- Holds four racks of pipette tips above a sliding platform, where a robot's head presses into the tips.
- Datum: platform top z = 0, racks' centre line x = 0, platform's front edge y = 0.
- Platform: 12 mm thick, 408 long. The strip from x = -72 to 69 is free for this part. Its front and rear edges each have two M4 threads, 10 mm deep, at x = -49 and 49, z = -6.
- Racks: footprint 127.76 x 85.48 mm, standing at z = 94, centred on y = 54, 154, 254 and 354. Each has a step of 115.7 x 77.7 mm, 3 mm deep, under its foot to locate it.
- Tips hang up to 71 mm below a rack's foot.
- Sideways play of a rack: at most 0.2 mm each way, since the head must find the tips.
- Load: four tips at 30 N each, 120 N down on any rack.
- Racks are lifted out by hand. Ethanol and UV.
- 300 a year.

The stand is a bridge over hanging tips, so bent sheet suits it: one 1.5 mm aluminium blank, laser-cut, with all four sides folded down, then anodised.

Four windows of 116 x 78 mm take the racks' steps with 0.15 mm on each side. Each rack's foot then bears on about 6 mm of sheet at its ends and 3.7 mm along its sides. At 94 mm height the longest tips end 23 mm above the platform.

The long side walls stand on the platform, so the 120 N goes straight down and not through screws. Thin as they are, they don't buckle: an 85 mm length of one wall, taken as a pinned strip, holds π² x 70,000 x 24 / 94² = 1,900 N.

Front and rear run on down over the platform's edges, and two M4 screws in each hold the stand in place. The walls are 138 mm apart outside, which keeps to the free strip.

CAD program (CadQuery, mm):

```python
"""Tip stand. x = 0 is the racks' centre line; the platform's front edge lies at y = 92 and its top at z = 166."""

import cadquery as cq

SKIN = 1.5
DECK = 126
RAIL_H15 = 28
TABLE = (-208, 208, 92, 500)
TABLE_T = 12
TABLE_Z = DECK + RAIL_H15
TABLE_TOP = TABLE_Z + TABLE_T
ROWS = (146, 246, 346, 446)
TIP_X = -136
STAND_W = 138
STAND_TOP = 260
STAND_SCREWS = (-185, -87)


def fold(plane, offset, path, length):
    """Bent sheet: a channel open downwards, its outside drawn by path; inside radii are one thickness."""
    (x1, z1), (_, top), (x0, _), (_, z0) = path
    r = 2 * SKIN
    return (
        cq.Workplane(plane)
        .workplane(offset=offset)
        .moveTo(x1, z1)
        .lineTo(x1, top - r)
        .tangentArcPoint((x1 - r, top), relative=False)
        .lineTo(x0 + r, top)
        .tangentArcPoint((x0, top - r), relative=False)
        .lineTo(x0, z0)
        .lineTo(x0 + SKIN, z0)
        .lineTo(x0 + SKIN, top - r)
        .tangentArcPoint((x0 + r, top - SKIN), relative=False)
        .lineTo(x1 - r, top - SKIN)
        .tangentArcPoint((x1 - SKIN, top - r), relative=False)
        .lineTo(x1 - SKIN, z1)
        .close()
        .extrude(length)
    )


a, y0, y1 = STAND_W / 2, TABLE[2] - SKIN, TABLE[3] + SKIN

sides = fold(
    "XZ", 4 - y1,
    [(a, TABLE_TOP), (a, STAND_TOP), (-a, STAND_TOP), (-a, TABLE_TOP)],
    y1 - y0 - 8,
)
ends = fold(
    "YZ", 4 - a,
    [(y1, TABLE_Z), (y1, STAND_TOP), (y0, STAND_TOP), (y0, TABLE_Z - 10)],
    2 * a - 8,
)
front = cq.Workplane("XY", origin=(0, y0, TABLE_Z - 10)).box(
    STAND_W, SKIN, STAND_TOP - 4 - (TABLE_Z - 10), centered=(True, False, False)
)
windows = (
    cq.Workplane("XY", origin=(0, 0, STAND_TOP - SKIN))
    .pushPoints([(0, y) for y in ROWS])
    .rect(116 - 2 * 3, 78 - 2 * 3)
    .offset2D(3)
    .extrude(SKIN)
)
screws = (
    cq.Workplane("XZ", origin=(0, y0, TABLE_Z + TABLE_T / 2))
    .pushPoints([(x - TIP_X, 0) for x in STAND_SCREWS])
    .circle(4.5 / 2)
    .extrude(y0 - y1)
)

result = sides.union(ends).union(front).cut(windows).cut(screws)
```
